Along each side of a laser machine's bed runs a top member that carries the track of a moving gantry. Measured from its middle, it rests on legs 200 mm square at 0 and 1815 mm to front and rear, ending flush with the outer legs. On top lie a rail seat 50 mm wide, centred 12 mm outboard of the member's centre line, and a rack seat 35 mm wide, centred 72 mm outboard. A steel side plate 3 mm thick and 500 mm high is joined to its outer face. The gantry puts up to 1.55 kN on one side, and sag between legs should stay below 0.05 mm. Two sensor leads of 3 mm pass down through the member 1335 mm behind its middle and 45 mm inboard of the centre line. Two are needed per machine, 120 a year, and left and right should be the same piece.

The member must be as wide as the legs and carry two seats side by side, so I use 200 x 100 x 5 mm hollow section in S235, laid flat and sawn to 3830 mm. A closed section also resists the twist from seats that lie off its centre line.

Alone it has 5.0 million mm⁴ and would sink 0.18 mm midway between legs. The side plate adds 31 million mm⁴ even if it merely bends beside the tube, which brings the sag to about 0.025 mm; joined along its length, it holds the sag lower still.

The leads need one 12 mm hole through both walls, large enough for a grommet. It would serve both sides of the bed, as the tube can be rolled over about its length. I drill a second one 45 mm on the other side of the centre line, so that the tube fits either side whichever wide face is up. The spare hole falls between the two seats: they leave 37 to 54.5 mm free, and it takes 39 to 51 mm. The tube is welded into the bed and coated with it.

CAD program (build123d, mm):

```python
"""Top tube."""

from itertools import product as crossed
from build123d import *

UP = (0, 0, 1)
HIGH = (Align.CENTER, Align.CENTER, Align.MAX)
CUT = Mode.SUBTRACT


def pm(half, centre=0):
    return centre - half, centre + half


def mid(span):
    return (span[0] + span[1]) / 2


def size(span):
    return span[1] - span[0]


def seat(point, way, along=None):
    return Location(Plane(origin=point, z_dir=way, x_dir=along))


def seats(way, *coordinates):
    """A place at each crossing of the x, y and z given, with its z axis along way."""
    return [seat(p, way) for p in crossed(*(c if isinstance(c, tuple) else (c,) for c in coordinates))]


BED_Y = (155, 3985)
TOP_TUBE = 100
TOP_WALL = 5
LEG = 200
SENSOR_WAY = (3405, 425, 16)
SENSOR_DROP = (45, 12)


def drill(places, d, depth):
    with Locations(*places):
        Cylinder(d / 2, depth, align=HIGH, mode=CUT)


def tube(plane, width, height, wall, length):
    """A length of rectangular hollow section, from the plane along its normal."""
    with BuildSketch(plane) as section:
        RectangleRounded(width, height, 2 * wall)
        RectangleRounded(width - 2 * wall, height - 2 * wall, wall, mode=CUT)
    extrude(section.sketch, amount=length)


with BuildPart() as part:
    tube(Plane.XZ.offset(-size(BED_Y) / 2), LEG, TOP_TUBE, TOP_WALL, size(BED_Y))
    drill(seats(UP, pm(SENSOR_DROP[0]), SENSOR_WAY[0] - mid(BED_Y), TOP_TUBE / 2), SENSOR_DROP[1], TOP_TUBE)

result = part.part
```
